A floor robot's front bumper floats on a ledge of the chassis. This part closes it from below, limits its travel and centres it. Datum: centre of the bumper's arc; heights from the floor; mm.

1. Bumper wall: radius 172.6 to 175.0, lower edge at 24; its ends lie 9.5 behind the datum. Six bosses with 1.75 pilots end at 27.2, at radius 169.2, 17, 45 and 84 degrees each side of ahead.
2. Ledge: 24.6 to 26.8 high. At each boss it has a notch 12.6 wide, open outward, ending 7.3 behind the 17-degree bosses and 8.8 behind the others. Under the ledge the chassis slopes down and inward from radius 161.5, about a centre 3 behind the datum.
3. Travel: 4 back, 3 to each side. Springs press the bumper forward with 2 N.
4. Two fixed pegs, 4 across, end at 21.3; they stand 84 to each side, 142.3 ahead, in pockets 23 across.
5. A blow from ahead: 150 N.
6. Stay above 20.
7. 60,000 a year.

The part has to hold, stop and centre, so one ABS moulding does all three: a flat ring, 3 mm thick, from radius 164.5 to 174.7.

Six lugs, 6.6 mm across, rise through the notches to the bosses. In a notch ending 7.3 mm back, such a lug travels 7.3 - 3.3 = 4 mm. The other notches leave 5.5 mm, so the front pair takes a square blow. At 75 N each, the thinnest ring of a lug, 6.6 over 4.6 mm, sees 75 / 17.6 = 4.3 MPa in shear.

Screw heads sink 4.2 mm into the lugs, clear of sills.

Round each peg is a vee-shaped window with flanks at 40 degrees. The springs seat the vee on the peg, which centres the bumper. A sideways push of 3 mm slides it back 2.5 mm. The windows run 0.6 mm longer than the travel, so a square blow does not reach the pegs.

The mould parts at the ring's top face.

CAD program (CadQuery, mm):

```python
"""Bumper strip. Ahead is -y; the centre of the bumper's arc lies at y = -3, and the floor at z = 0."""

from math import cos, radians, sin, tan
import cadquery as cq

HANDS = (1, -1)
DRAFT = 0.6
SMALL_CLEAR = 2.5
SMALL_HEAD_ROOM = 4.6
BODY_R, LEAN = 175.4, 1.8  # the wall at the floor plate; it leans in toward the top
PLATE_Z = 12.5
BUMPER_Y = -3
BUMPER_END_Y = 6
BUMPER_Z = 24
BUMPER_TRAVEL = 4
BUMPER_SWAY = 3
STRIP_R = 164.5
STRIP_T = 3
BUMPER_SCREWS = (17, 45, 84)
BUMPER_SCREW_R = 169.2
LUG_D = 6.6
LUG_TOP = 27.2
BUMPER_PEG = (84, -145.3)
BUMPER_PEG_D = 4
VEE = 40


def polar(r, angle, about=(0, 0)):
    return about[0] + r * cos(radians(angle)), about[1] + r * sin(radians(angle))


def wall_r(z):
    """The outer wall's radius at a height."""
    return BODY_R - (z - PLATE_Z) * tan(radians(LEAN))


BUMPER_PEGS = [(hand * BUMPER_PEG[0], BUMPER_PEG[1]) for hand in HANDS]
BUMPER_BOSSES = [polar(BUMPER_SCREW_R, 270 + hand * a, (0, BUMPER_Y)) for a in BUMPER_SCREWS for hand in HANDS]


def posts(points, d, z0, z1, angle=DRAFT):
    """Bosses or core pins, d across at z0, narrowing toward z1."""
    return cq.Workplane("XY", origin=(0, 0, z0)).pushPoints(points).circle(d / 2).extrude(z1 - z0, taper=angle)


def vee_window(at, grow=0):
    """All places of a chassis peg in the strip: the vee centres the bumper, and lets it go back and aside."""
    flank = BUMPER_SWAY * tan(radians(VEE))
    corners = [(0, 0), (-BUMPER_SWAY, -flank), (-BUMPER_SWAY, -BUMPER_TRAVEL - 0.6), (BUMPER_SWAY, -BUMPER_TRAVEL - 0.6), (BUMPER_SWAY, -flank)]
    return (
        cq.Workplane("XY", origin=(*at, BUMPER_Z - STRIP_T))
        .polyline(corners)
        .close()
        .offset2D(BUMPER_PEG_D / 2 + grow, "arc")
        .extrude(STRIP_T)
    )


low, r = BUMPER_Z - STRIP_T, wall_r(BUMPER_Z) - 0.3

front_y = BUMPER_END_Y + 0.5
front_sector = (
    cq.Workplane("XY", origin=(0, (front_y - 200) / 2, low))
    .rect(400, front_y + 200)
    .extrude(90 - low, taper=DRAFT)
)

# A section of the bumper, revolved from end to end.
strip = (
    cq.Workplane("YZ", origin=(0, BUMPER_Y, 0))
    .polyline([(STRIP_R, low), (r - 1.2, low), (r, low + 1.2), (r, BUMPER_Z), (STRIP_R, BUMPER_Z)])
    .close()
    .revolve(360, (0, 0, 0), (0, 1, 0))
    .intersect(front_sector)
)

strip = strip.union(posts(BUMPER_BOSSES, LUG_D, BUMPER_Z, LUG_TOP))

inside = cq.Workplane("XY", origin=(0, BUMPER_Y, low)).circle(STRIP_R + 2).extrude(STRIP_T)
for at in BUMPER_PEGS:
    strip = strip.union(vee_window(at, 2).intersect(inside))
for at in BUMPER_PEGS:
    strip = strip.cut(vee_window(at, 0.02))

strip = strip.cut(posts(BUMPER_BOSSES, SMALL_HEAD_ROOM, low, LUG_TOP - 2))
strip = strip.cut(
    cq.Workplane("XY", origin=(0, 0, low)).pushPoints(BUMPER_BOSSES).circle(SMALL_CLEAR / 2).extrude(LUG_TOP - low)
)

result = strip
```
